- The right-hand column of a screen stand, seen from all sides. It carries two horizontal rails on its front, 160 mm apart.
- Datum: its lower end, which butts on a 50 x 1.5 mm post.
- A 46 mm sleeve rises 80 mm inside it, against the front wall. M6 screws enter from the front at 20 and 60 mm.
- A 20 mm cross tube enters from the left at 60 mm, its axis 0.5 mm in front of the column's.
- Each rail is held by one M10 bolt from the front. A 16 mm support tube round the bolt is pushed in from behind as far as the front wall.
- The rails must be resettable over at least 300 mm, in steps of at most 100 mm; the lowest bolt is 135 mm up.
- Bending: 44 N m forward.
- 10,000 a year; indoors, bright finish.

To run on from the post without a step, the column is 50 x 1.5 mm tube, in 304 that can be mirror polished. It is cut to 635 mm from stock and drilled in a jig.

The hole pitch is 80 mm, half the distance between the rails. Both rails then share one row, and seven holes give five settings over 320 mm. Each hole is 11 mm in the front wall, for the bolt alone, and 16.5 mm in the rear, for the support tube. At a pair of holes the section modulus falls from 2,690 to about 1,750 mm3, so 44 N m gives 25 MPa. The tube is far from its limit.

The M6 holes are 6.6 mm and go through the front wall only. The cross tube's entry is 20.8 mm, on the left only, so the outer side stays clean.

The part in OpenSCAD (millimetres):

```openscad
// Right upright.

$fn = 96;

HEIGHT = 1525;
TUBE_D = 50;
TUBE_WALL = 1.5;
HOLE_PITCH = 80;
HOLE_COUNT = 7;
FIRST_HOLE_Z = 1025;
HOLE_ZS = [for (i = [0 : HOLE_COUNT - 1]) FIRST_HOLE_Z + i * HOLE_PITCH];
M6_CLEAR = 6.6;
M10_CLEAR = 11;
LOW_SCREW_Z = 910;
CROSS_Z = 950;
SPLICE_Z = 890; // the upright butts on the fork post here
SLEEVE_D = 46;
SLEEVE_Y = SLEEVE_D / 2 - TUBE_D / 2 + TUBE_WALL; // it lies on the front wall, where the screws draw the upright against it
CROSS_D = 20;
ENTRY_D = CROSS_D + 0.8;
CRUSH_D = 16;
REAR_HOLE_D = CRUSH_D + 0.5; // the crush tube enters here at every height
inward = -1;
eps = 0.01;

module tube() {
    difference() {
        cylinder(d = TUBE_D, h = HEIGHT - SPLICE_Z);
        translate([0, 0, -eps])
            cylinder(d = TUBE_D - 2 * TUBE_WALL, h = HEIGHT - SPLICE_Z + 2 * eps);

        for (z = HOLE_ZS)
            translate([0, 0, z - SPLICE_Z]) {
                rotate([90, 0, 0])
                    cylinder(d = M10_CLEAR, h = 2 * TUBE_D, center = true);
                rotate([-90, 0, 0])
                    cylinder(d = REAR_HOLE_D, h = TUBE_D);
            }

        for (z = [LOW_SCREW_Z, CROSS_Z])
            translate([0, 0, z - SPLICE_Z])
                rotate([90, 0, 0])
                    cylinder(d = M6_CLEAR, h = TUBE_D);

        translate([0, SLEEVE_Y, CROSS_Z - SPLICE_Z])
            rotate([0, inward * 90, 0])
                cylinder(d = ENTRY_D, h = TUBE_D);
    }
}

tube();
```
